An overhead loader's beam, a 200 mm square tube with a 10 mm wall, needs a foot under each end to stand on a column; 240 are needed a year. From the foot's centre, the column's 320 mm square head plate has M16 clearance holes at ±125 mm along the beam and ±70 across, and 12 mm dowels at ±125 on the centre line; the column itself is 200 mm square, screws come from below, and their threads may run on into the tube's floor. Stiffening ribs reach 46 mm out from both sides of the tube and stand on the foot, which carries 3.5 kN down, 0.4 kN m of tipping across the beam and 2.5 kN along it, indoors.

The foot has to join a welded beam to a drilled head plate and give the frame a flat sole. I take S235 plate, because it welds to the tube. It is laser-cut 5 mm too thick, welded on, and milled to 15 mm once the frame is stress relieved, so both soles end in one plane.

It is 300 mm square. Across the beam the ribs reach 100 + 46 = 146 mm from the centre, which leaves 4 mm for their weld. Along the beam, 25 mm remain from hole centre to edge.

The four M16 holes are tapped right through. Fifteen millimetres is a little less than one diameter, so the thread continues into the tube's 10 mm floor. Tipping loads each screw with 400 / 0.14 / 2 = 1.4 kN, which is little for M16. Two 12 mm reamed holes take the dowels and fix the beam's position.

The part in CadQuery (millimetres):

```python
"""Foot."""

import cadquery as cq

FOOT_S, FOOT_T = 300, 15
FOOT_BOLTS, FOOT_DOWEL = (250, 140), 12  # four M16 and two dowels from below, through the head plate on both sides of a 200 square column

result = (
    cq.Workplane("XY")
    .box(FOOT_S, FOOT_S, FOOT_T, centered=(True, True, False))
    .faces(">Z")
    .workplane()
    .rarray(*FOOT_BOLTS, 2, 2)
    .hole(16)
    .faces(">Z")
    .workplane()
    .rarray(FOOT_BOLTS[0], 1, 2, 1)
    .hole(FOOT_DOWEL)
)
```
